The fixed part of a drone's horizontal tail, 10,000 a year. Datum: y aft from the tail fitting's front, z up from the boom's axis, x from the middle; mm.

- Area with elevator: at least 2.5 dm². Half span at most 195.
- Elevator: x ±129.5, with a gap of 1.5 at each end, moving ±20° about a hinge at y 83, z −2.9. Hinge film: 8 wide, its edges turned up by 2.5.
- Two nylon fittings are bonded above and below. Their flanges run from y 17 to 74; they reach x ±24 from y 46 to 54, and narrow to ±10 at the front and ±9 at the rear. Between them a boom, a servo and a screw post fill x ±6, back to y 69.
- A 2 mm carbon rod, 280 long, lies at y 73.5, z −2.
- Air load: 6 N up or down at 20 m/s.
- Parcel knocks; dry weather.

Little weight may sit this far aft, so the part is solid EPP foam, steam-moulded in one piece. With the elevator it has 2.8 dm²: a 98 chord in the middle, a half span of about 160 and a leading edge swept 6.5°. It is 8.8 thick in the middle.

A notch 15 wide, open at the front and ending at y 69.5, clears the boom, servo and post. This leaves only a narrow bridge of foam, so the carbon rod crosses it in a groove from below. With 3 N on each side, 77 from the middle and so 68 beyond the fittings' narrow rear, the rod alone would see about 260 MPa, which is easy for carbon.

The face toward the elevator leans 12° from the hinge up, half of the V for its travel. A 1 mm groove takes the film's edge, so that the cement can't peel.

CAD program (CadQuery, mm):

```python
"""Tailplane."""

import math
import cadquery as cq

FOAM_DRAFT = 2
GLUE = 0.1  # bond line
TAIL_EDGE = 3  # trailing edge of the thin tail: the least that beads fill
TAIL_LEAD, TAIL_TRAIL = 20, 118
TAIL_HALF_SPAN, TAIL_SWEEP, TAIL_RAKE = 160, 6.5, -3
TAIL_THICK = 0.045
TAIL_TIP = ((9, 0, 0, 1), (6, 0.5, 0, 0.96), (3.5, 2, 0, 0.86), (1.5, 4, 0.5, 0.7), (0.4, 7, 1, 0.54), (0, 10, 2, 0.4))
ELEVATOR_HALF = 131
ELEVATOR_Y = 83
ELEVATOR_SEAT = -2.9
HINGE_GAP = 1
HINGE_BEVEL = 12
FILM, FILM_WIDE = 0.05, 8
FILM_LEG = 2.5
FILM_GROOVE = 1
STIFFENER_D = 2
TAIL_ROD_Y, TAIL_ROD_Z, TAIL_ROD_HALF = 73.5, -2, 140
TAIL_NOTCH_HALF, TAIL_NOTCH_END = 7.5, 69.5


def tan(degrees):
    return math.tan(math.radians(degrees))


def aerofoil(plane, lead, trail, above, below, edge):
    """A section with the NACA four-digit thickness form and a blunt trailing edge."""
    chord = trail - lead

    def point(u, high):
        s = u * u
        form = 2.969 * u - 1.26 * s - 3.516 * s**2 + 2.843 * s**3 - 1.036 * s**4
        return cq.Vector(lead + chord * s, high * form + math.copysign(edge / 2, high) * s**3, 0)

    sides, stations = [], (0, 0.06, 0.14, 0.25, 0.4, 0.55, 0.7, 0.85, 1)
    for high in (above, -below):
        ways = [(point(u + 1e-4, high) - point(u - 1e-4, high)) * (1 / 2e-4) for u in (0, 1)]
        points = [point(u, high) for u in stations]
        sides.append(cq.Edge.makeSpline(points, tangents=ways, parameters=list(stations), scale=False))
    blunt = cq.Edge.makeLine(point(1, above), point(1, -below))
    return cq.Wire.assembleEdges([*sides, blunt]).moved(plane.location)


def tail_section(x, nose=0, tail=0, full=1, rake=0):
    lead = TAIL_LEAD + abs(x) * tan(TAIL_SWEEP)
    chord, rake = TAIL_TRAIL - lead, rake if x > 0 else -rake
    plane = cq.Plane(origin=(x, lead, 0), xDir=(-tan(rake), 1, 0), normal=(1, tan(rake), 0))
    high = TAIL_THICK * chord * full
    return aerofoil(plane, nose, chord - tail, high, high, TAIL_EDGE * full**0.25)


def tail_skin():
    tips = [
        [tail_section(side * (TAIL_HALF_SPAN - inward), nose, tail, full, TAIL_RAKE) for inward, nose, tail, full in TAIL_TIP]
        for side in (-1, 1)
    ]
    skin = cq.Workplane(obj=cq.Solid.makeLoft([tips[0][0], tail_section(0), tips[1][0]], True))
    for tip in tips:
        skin = skin.union(cq.Workplane(obj=cq.Solid.makeLoft(tip)))
    return skin


def flared_block(x0, x1, y0, y1, z, height, draft):
    """A block that starts as a rectangle at z and widens by the draft on all sides."""
    wide, deep, flare = x1 - x0, y1 - y0, 2 * abs(height) * tan(draft)
    return (
        cq.Workplane("XY", origin=((x0 + x1) / 2, (y0 + y1) / 2, z))
        .rect(wide, deep)
        .workplane(offset=height)
        .rect(wide + flare, deep + flare)
        .loft(ruled=True)
    )


def elevator_space():
    """The cut-out in the fixed part, behind the hinge line."""
    edge = -HINGE_GAP / 2
    return (
        cq.Workplane("YZ", origin=(0, ELEVATOR_Y, ELEVATOR_SEAT))
        .polyline([(edge, -5), (edge, 0.5), (edge - 15 * tan(HINGE_BEVEL), 15.5), (70, 15.5), (70, -5)])
        .close()
        .extrude(180, both=True)
        .intersect(flared_block(-ELEVATOR_HALF, ELEVATOR_HALF, 40, 200, -6, 22, FOAM_DRAFT))
    )


def film_recess():
    deep = FILM_WIDE / 2 + FILM_GROOVE / 2
    return cq.Workplane("XY", origin=(0, ELEVATOR_Y - deep, ELEVATOR_SEAT - 3)).box(
        2 * (ELEVATOR_HALF - 1), deep, 3, centered=(True, False, False)
    )


def hinge_groove():
    """For the hinge film's edge, in the fixed part."""
    near = ELEVATOR_Y - (FILM_WIDE / 2 - FILM)
    half = ELEVATOR_HALF - 2.5
    return flared_block(-half, half, near - FILM_GROOVE, near, ELEVATOR_SEAT + FILM_LEG + 0.2, -FILM_LEG - 3, 0.6)


def tail_rod_groove():
    """A groove that takes a rod from below."""
    r = (STIFFENER_D + GLUE) / 2
    foot = r + 12 * tan(FOAM_DRAFT)
    return (
        cq.Workplane("YZ", origin=(0, TAIL_ROD_Y, TAIL_ROD_Z))
        .moveTo(-r, 0)
        .threePointArc((0, r), (r, 0))
        .lineTo(foot, -12)
        .lineTo(-foot, -12)
        .close()
        .extrude(TAIL_ROD_HALF + 1, both=True)
    )


tail = tail_skin().cut(elevator_space()).cut(film_recess())
for height in (8, -8):
    tail = tail.cut(flared_block(-TAIL_NOTCH_HALF, TAIL_NOTCH_HALF, 0, TAIL_NOTCH_END, 0, height, FOAM_DRAFT))
tail = tail.cut(tail_rod_groove()).cut(hinge_groove())

result = tail
```
